Inside a patrol robot's nose, one part carries the front equipment from a single cross beam. 150 a year, dry but vibrating.

Datum: middle of the beam's top face. The beam is 25.4 mm wide and has M6 threads 98 mm to each side.

It carries:
- Sensor panel: its back lies in an upright plane 108 mm ahead, with bosses for 4.2 mm tapping screws 90 mm to each side, 145 and 187 mm up. Its cables come back through the middle.
- Computer, 0.55 kg, 140 × 88 mm: four M4 screws, 76 mm to each side, 20 and 64 mm ahead.
- Two hood posts, 16 mm across, M6: 143 mm to each side, 50 mm ahead.
- Two camera-bar legs, 16 mm across, M6: 98 mm to each side, 80 mm ahead.

A hand leaning on the hood puts 200 N on the hood posts.

Everything sits either on a level floor or against one upright plane, so a single fold gives both. I cut it from 3 mm 5052, which bends without cracking, and pressed-in M4 nuts let the computer be fitted from above.

The floor is 320 mm wide where the hood posts stand and 220 mm at the fold. The posts' 200 N acts 37 mm ahead of the beam's edge: 7.5 Nm on a 320 mm section of 493 mm³ is 15 MPa. Even if only half the width works, that is low.

The upright wall rises 201 mm, enough for the upper panel screws. A 140 × 160 mm window with 20 mm corners lets the cables through and leaves 40 mm of metal at each side for the screws. Only a 6 mm strip closes it at the top, so the side strips do the carrying.

The model, in CadQuery:

```python
"""Nose shelf. Carries the sensor panel, the navigation computer, the camera bar and the hood's front posts.
The origin is 505.4 mm below the middle of the beam's top face; ahead is -y, up is +z."""

import cadquery as cq

SIDES = (1, -1)  # left, right
THICK = 3.04
BEND_R = 4
CLEAR = {2.5: 2.9, 3: 3.4, 4: 4.5, 5: 5.5, 6: 6.6, 8: 9, 10: 10.5}  # clearance holes


def pairs(*points):
    """Each point of the left side and its mirror image."""
    return [(s * x, y) for x, y in points for s in SIDES]


CLINCH = {3: (4.2, 6.3, 1.5), 4: (5.4, 7.9, 2), 6: (8.7, 11, 4)}  # shank, body, height
TUBE = 25.4
HALF = TUBE / 2
BEAM_Z = 480 + HALF
BEAM_X = 160
NOSE_BOLT_X = 98
NOSE_WALL_Y = -108
NOSE_POSTS = [(90, 650), (90, 692)]
HOOD_POSTS = pairs((143, -50))
NOSE_SHELF_Z = BEAM_Z + HALF
NAVIGATOR_AT = (0, -42)
NAVIGATOR_SIZE = (140, 88)
STEREO_LEGS = pairs((NOSE_BOLT_X, -80))


def feet(wide, deep):
    return pairs(*((wide / 2 + 6, y) for y in (22 - deep / 2, deep / 2 - 22)))


# Bent sheet: the wall and the floor behind it
shelf = (
    cq.Workplane("YZ")
    .polyline([
        (NOSE_WALL_Y, 706),
        (NOSE_WALL_Y, NOSE_SHELF_Z),
        (10, NOSE_SHELF_Z),
        (10, NOSE_SHELF_Z + THICK),
        (NOSE_WALL_Y + THICK, NOSE_SHELF_Z + THICK),
        (NOSE_WALL_Y + THICK, 706),
    ])
    .close()
    .extrude(110, both=True)
)
shelf = (
    shelf.edges("|X")
    .edges(cq.selectors.NearestToPointSelector((0, NOSE_WALL_Y, NOSE_SHELF_Z)))
    .fillet(BEND_R + THICK)
)
shelf = (
    shelf.edges("|X")
    .edges(cq.selectors.NearestToPointSelector((0, NOSE_WALL_Y + THICK, NOSE_SHELF_Z + THICK)))
    .fillet(BEND_R)
)

# Wide part of the floor, over the beam
floor = cq.Workplane("XY", origin=(0, 0, NOSE_SHELF_Z))
shelf = shelf.union(
    floor.center(0, 10 - 80 / 2).rect(2 * BEAM_X, 80).extrude(THICK).edges("|Z").fillet(6)
)

# Window and post holes in the wall
wall = cq.Workplane("XZ", origin=(0, NOSE_WALL_Y, 0))
window = wall.center(0, 620).rect(140, 160).extrude(-THICK).edges("|Y").fillet(20)
post_holes = wall.pushPoints(pairs(*NOSE_POSTS)).circle(CLEAR[4] / 2).extrude(-THICK)
shelf = shelf.cut(window).cut(post_holes)

# Bolt holes and clinch nut holes in the floor
bolt_holes = (
    floor.pushPoints(pairs((NOSE_BOLT_X, 0)) + HOOD_POSTS + STEREO_LEGS)
    .circle(CLEAR[6] / 2)
    .extrude(THICK)
)
clinch_holes = (
    floor.center(*NAVIGATOR_AT)
    .pushPoints(feet(*NAVIGATOR_SIZE))
    .circle(CLINCH[4][0] / 2)
    .extrude(THICK)
)
shelf = shelf.cut(bolt_holes).cut(clinch_holes)

result = shelf
```
